Two large tension springs balance a robot's arm, and each hooks onto a roller that this pin carries on the side of a cast-iron lug. The lug's face has a round recess, 20 mm across and 2 mm deep, with an M8 thread 14 mm deep in its floor. The roller's ball bearing has a 15 mm bore and is 9 mm wide; it lies from 9.5 to 18.5 mm outside the lug's face. The spring pulls across the pin with up to 554 N at the middle of the bearing, and its direction swings as the arm moves. Grey iron must not be stretched by a tight fit. The pin stands in the open, among dust and splashes, and 2,000 are needed a year.

A pressed pin would put hoop tension into the iron, so this one slips into the recess and is clamped. It is a hollow pin with an 8.5 mm bore, and one M8 screw through it reaches the thread in the lug.

The spring acts 16 mm from the recess floor: 554 N × 16 mm = 8.9 N m. The foot is 19.96 mm across, and its face stays closed as long as the screw pulls with about 3 kN, which is a light load for an M8.

Above the foot a 15 mm seat takes the bearing against a shoulder 9.5 mm from the lug's face. The seat is 8.8 mm long, 0.2 mm less than the bearing, so a washer under the screw head clamps the inner ring, and through it the pin.

The pin is turned from 42CrMo4, which bears the screw's pull on that narrow shoulder, and is blackened. Blackening alone hardly stops rust among splashes, so what stays bare of the pin is coated with grease or wax once it is screwed on.

The part in OpenSCAD (millimetres):

```openscad
// Spring pin. The lug's face lies at z = 128 (SEAM); the foot reaches up into its recess, and the free end points down, to z = 109.7.

$fn = 96;

LEAD_IN = 0.5;
SLIP = 0.04;
SEAM = 128;
SPRING_PIN_RECESS = 2;  // the pin slips into it and is clamped by a screw through its bore, so that the iron lug bears no hoop stress
SPRING_PIN_PROFILE = [
    [8.5, 109.7],
    [15, 109.7],
    [15, 118.5],
    [20 - SLIP, 118.5],
    [20 - SLIP, SEAM + SPRING_PIN_RECESS],
    [8.5, SEAM + SPRING_PIN_RECESS]
];

// A turned outline (diameter, z), counterclockwise, as (radius, z), with its square outside corners chamfered.
function broken(profile) =
    let (points = [for (p = profile) [p[0] / 2, p[1]]], n = len(points))
    [
        for (i = [0 : n - 1])
            let (
                b = points[i],
                come = b - points[(i + n - 1) % n],
                go = points[(i + 1) % n] - b,
                edge = min(norm(come), norm(go)) > 3 ? LEAD_IN : 0.3
            )
            each cross(come, go) > 0
                ? [b - come / norm(come) * edge, b + go / norm(go) * edge]
                : [b]
    ];

module turned_piece(profile) {
    rotate_extrude()
        polygon(broken(profile));
}

turned_piece(SPRING_PIN_PROFILE);
```
